A pool cleaner's hose turns on a cone that comes up through the cover, and this piece locks the cone there, running on a loose HDPE washer of 41.6 mm bore and 56 mm outside. With the washer's top as zero, the cone has a groove 38.5 mm across up to 1.65 mm, is 39.6 mm across from there to 9.5 mm, and carries the hose's cuff from 11 mm; the shell leaves 66 mm round it. If the inlet blocks, 0.3 bar of vacuum drives the cone down with about 40 N, which has to reach the washer while the hose goes on turning, in sun and chlorinated water. It is pushed on by hand, without tools, on 20,000 cleaners a year.

Fitting by hand, without tools, suggests a snap joint. Twelve fingers hang from the collar's top, 1.1 mm thick, with barbs that drop into the cone's groove. Each barb has to spring out 0.45 mm over the 39.6 mm cone. Over 6 mm of free length that strains a finger by about 2 %, taken as a flat beam, which acetal stands.

The 40 N thrust makes 3.3 N a finger. It pulls the fingers lengthwise, goes through the roof into an outer wall 2 mm thick, and from there to the washer. That wall is 53.4 mm across, so it stands well on the 56 mm ring. Acetal also runs easily on it when wet. Plain acetal chalks and cracks in the sun, so it has to be a UV-stabilised grade, and a copolymer, which stands chlorinated water better.

The collar is 9.5 mm high and stays clear of the cuff. It is injection moulded: a pin in the cavity forms the bore down to the barbs, and the other half forms them from below, so the barbs need no side core. The four slots through the outer wall, 5.6 mm wide and 1.2 mm high, do need them: two cores, drawn out to opposite sides, form two slots each.

CAD program (FreeCAD, mm):

```python
"""Swivel collar."""

import math
import FreeCAD as App
import Part
from FreeCAD import Vector

DRAFT = 0.6
CONE_R = 19.5
COLLAR_R = 26.7
COLLAR_H = 9.5
COLLAR_SEAT, FINGERS, FINGER_T, BARB_R, BARB_Z = CONE_R + 0.3, 12, 1.1, CONE_R - 0.15, 1.6  # the collar's snap fingers
SIDES = (-1, 1)


def drafted(x0, x1, y0, y1, z0, z1, draft=DRAFT):
    """An upright prism that has these sides at z0 and narrows toward z1."""
    lean = (z1 - z0) * math.tan(math.radians(draft))
    # a wedge narrows along its y, so it is drawn lying down and then stood up
    wedge = Part.makeWedge(x0, z0, -y1, -y1 + lean, x0 + lean, x1, z1, -y0, -y0 - lean, x1 - lean)
    return wedge.rotated(Vector(0, 0, 0), Vector(1, 0, 0), 90)


def collar_slots():
    return [
        Part.makeBox(5.6, 8.5, 1.2, Vector(x - 2.8, 19.5 if side > 0 else -28, 3.8))
        for x in (-12.5, 12.5)
        for side in SIDES
    ]


def collar_bore():
    """The collar's bore, above the fingers' barbs."""
    return Part.makeCone(COLLAR_SEAT + 0.1, COLLAR_SEAT + 0.2, COLLAR_H - BARB_Z, Vector(0, 0, BARB_Z))


def make_swivel_collar():
    back, roof = COLLAR_SEAT + 0.1 + FINGER_T, COLLAR_H - 2

    collar = Part.makeCone(COLLAR_R, COLLAR_R - 0.1, COLLAR_H)
    rim = [e for e in collar.Edges if isinstance(e.Curve, Part.Circle) and e.CenterOfMass.z > COLLAR_H - 0.01]
    collar = collar.makeFillet(0.8, rim)

    # the groove between the fingers and the outer wall
    groove = Part.makeCone(COLLAR_R - 2, COLLAR_R - 2.1, roof).cut(Part.makeCone(back, back + 0.1, roof))
    collar = collar.cut(groove)

    # the barbs' lead-in and tips, then the bore
    lead_in = Part.makeCone(COLLAR_SEAT + 0.05, BARB_R, BARB_Z - 0.2)
    tips = Part.makeCylinder(BARB_R, 0.2, Vector(0, 0, BARB_Z - 0.2))
    for tool in [lead_in, tips, collar_bore(), *collar_slots()]:
        collar = collar.cut(tool)

    # the gaps between the fingers
    gap = drafted(BARB_R - 1, back + 0.6, -0.9, 0.9, -1, roof)
    for k in range(FINGERS):
        angle = 180 / FINGERS + k * 360 / FINGERS
        collar = collar.cut(gap.rotated(Vector(0, 0, 0), Vector(0, 0, 1), angle))
    return collar.removeSplitter()


result = make_swivel_collar()
Part.show(result)
```
